A fluorescence instrument's sample chamber needs a lid that shuts out daylight and, when lifted, releases a safety shutter; 1,000 a year, wiped with 70% ethanol. Measured forward and down from the middle of the hinge axis, two 2 mm steel ears with 3.2 mm holes stand 51 mm to either side, the chamber's 100 x 106 mm rim is centred 65 mm forward with its edge 2.3 mm down, and the housing's sill, 120 mm wide, starts 4.1 mm down and falls at 7° to its end 139 mm forward. A 6 x 3 mm magnet in the housing lies 128.5 mm forward with its top 3.5 mm down, in a boss that ends 3 mm down and carries the shut lid. The shutter's rocker springs up when the lid is lifted; with the lid shut, an M3 button must hold it 38 mm down, 127 mm forward and 46 mm to the left. A hand lifts the front edge with up to 5 N, through 100°, where the lid's top leans on the housing's edge, 4.3 mm behind the axis and 3.5 mm above it.

The light seal sets the inside. The ceiling is flat and lies 3.4 mm above the chamber's edge, so a 5 mm foam ring glued to it is squeezed by 1.6 mm all round. The skirt follows the sloping sill with a 0.7 mm gap and is about 24 mm deep at the front, so light must also turn upward to reach the foam.

I mould it in ABS with 2.4 mm walls, 4 mm at the rear; the roof is thicker toward the front, where it is crowned.

Each ear enters a slot in a solid knuckle. A pin slides through a 3.05 mm bore and screws into a 2.5 mm hole in the knuckle's inner half, so no pin end stands out. The rear top edge has a 3.5 mm radius about the hinge axis and keeps its distance from the housing as it turns.

One boss holds a magnet 0.5 mm above the housing's. Another takes an M3 insert for the button, whose height can then be set.

The model, in CadQuery:

```python
"""Lid, placed as in the instrument: the middle of the hinge axis is at (-70, -80, 237), forward is -y and up is +z."""

from math import radians, tan
import cadquery as cq

WIDTH = 390
DEPTH = 440
SEAM = 116
BAND_WEB = 2
COVER_Z = SEAM + BAND_WEB / 2
EDGE_R = 6
AXIS_X = -70
CELL_Y = -145
TOWER_W = 122
TOWER_BOW = 3
LID_WALL = 2.4
LID_CROWN = 2
LID_TILT = 7
HINGE_Y = -80
HINGE_Z = 237
HINGE_R = 3.5
EAR_X = 51
HINGE_T = 2
LID_TOP, EARS = HINGE_Z + HINGE_R, [(AXIS_X + s * EAR_X, HINGE_Y) for s in (-1, 1)]
CEILING = LID_TOP - LID_WALL
MAGNET = (AXIS_X, -208.5)
MAGNET_Z = 234
HINGE_PIN_X = EAR_X - 6
HINGE_THREAD = 3.6
ROCKER = (-141, CELL_Y, 190)
TREADLE = 25
BUTTON = (ROCKER[0] + TREADLE, -207)
BUTTON_Z = 229


def boss(d, z0, z1, at, taper=0):
    """A circle of d at z0, drawn to z1."""
    if not taper:
        return cq.Workplane(origin=(*at, z0)).circle(d / 2).extrude(z1 - z0)
    top = d / 2 - (z1 - z0) * tan(radians(taper))
    return cq.Workplane(obj=cq.Solid.makeCone(d / 2, top, z1 - z0, cq.Vector(*at, z0)))


def tower(inset):
    """The upright body that the sample tower and its lid are cut from."""
    half, front = TOWER_W / 2 - inset, inset + 0.1 - DEPTH / 2
    outline = (
        cq.Sketch()
        .arc((-half, front + TOWER_BOW), (0, front), (half, front + TOWER_BOW))
        .segment((half, 0))
        .segment((-half, 0))
        .close()
        .assemble()
        .vertices("<Y")
        .fillet(EDGE_R - inset)
    )
    return cq.Workplane(origin=(AXIS_X, 0, COVER_Z + 1)).placeSketch(outline).extrude(135, taper=0.6)


def sill_z(y):
    """The sloping face of the tower under the lid."""
    return HINGE_Z - HINGE_R - 0.6 + (y - HINGE_Y) * tan(radians(LID_TILT))


def knuckle(side):
    z0 = HINGE_Z - HINGE_R + 0.2
    flare = 2 * (LID_TOP - z0) * tan(radians(1))
    return (
        cq.Workplane(origin=(AXIS_X + side * (EAR_X + 1), HINGE_Y, z0))
        .rect(16, 8)
        .workplane(offset=LID_TOP - z0)
        .rect(16 + flare, 8 + flare)
        .loft(ruled=True)
    )


def lid_room():
    below = (
        cq.Workplane("YZ")
        .polyline([(-240, 100), (-240, CEILING), (HINGE_Y - 0.5, CEILING), (HINGE_Y + 1, 200), (HINGE_Y + 1, 100)])
        .close()
        .extrude(WIDTH, both=True)
    )
    return (
        tower(LID_WALL)
        .intersect(below)
        .cut(knuckle(-1))
        .cut(knuckle(1))
        .cut(boss(9, MAGNET_Z, LID_TOP, MAGNET, taper=-1))
        .union(boss(6.04, MAGNET_Z - 1, MAGNET_Z + 3, MAGNET))
        .cut(boss(8, BUTTON_Z, LID_TOP, BUTTON, taper=-1))
        .union(boss(4, BUTTON_Z, BUTTON_Z + 5, BUTTON))
        .union(boss(3.6, BUTTON_Z, CEILING, BUTTON, taper=1))
    )


def hinge_hole(side):
    """The pin slides through knuckle and ear, and its end screws into the inner knuckle"""
    wide, narrow = (
        cq.Workplane("YZ", origin=(AXIS_X + side * x, HINGE_Y, HINGE_Z))
        .circle(d / 2)
        .extrude(side * (TOWER_W - x))
        for d, x in ((3.05, HINGE_PIN_X + HINGE_THREAD), (2.5, HINGE_PIN_X - 2))
    )
    return wide.union(narrow)


back, half = HINGE_Y + HINGE_R, TOWER_W / 2 + 1
front = -DEPTH / 2 - 1

lid = (
    cq.Workplane("XZ", origin=(AXIS_X, front, LID_TOP))
    .moveTo(-half, 0)
    .lineTo(-half, -35)
    .lineTo(half, -35)
    .lineTo(half, 0)
    .threePointArc((0, LID_CROWN), (-half, 0))
    .close()
    .workplane(offset=front - back)
    .moveTo(-half, 0)
    .lineTo(-half, -35)
    .lineTo(half, -35)
    .lineTo(half, 0)
    .close()
    .loft(ruled=True)
    .intersect(tower(0))
)
lid = lid.faces(">Z").edges().fillet(HINGE_R)

edge = [(-240, sill_z(-240) + 0.7), (back + 0.1, sill_z(back) + 0.7), (back - 0.1, HINGE_Z + 0.5)]
underside = (
    cq.Workplane("YZ", origin=(AXIS_X, 0, 0))
    .polyline([*edge, (back + 5, HINGE_Z), (back + 5, 200), (-240, 200)])
    .close()
    .extrude(half, both=True)
    .edges("|X")
    .edges(cq.selectors.NearestToPointSelector((AXIS_X, *edge[1])))
    .fillet(3)
)

# for the hinge's ears
ears = cq.Workplane(origin=(0, 0, 230)).pushPoints(EARS).rect(HINGE_T + 0.9, 8.4).extrude(15, taper=0.6)

result = lid.cut(underside).cut(lid_room()).cut(ears).cut(hinge_hole(-1)).cut(hinge_hole(1))
```
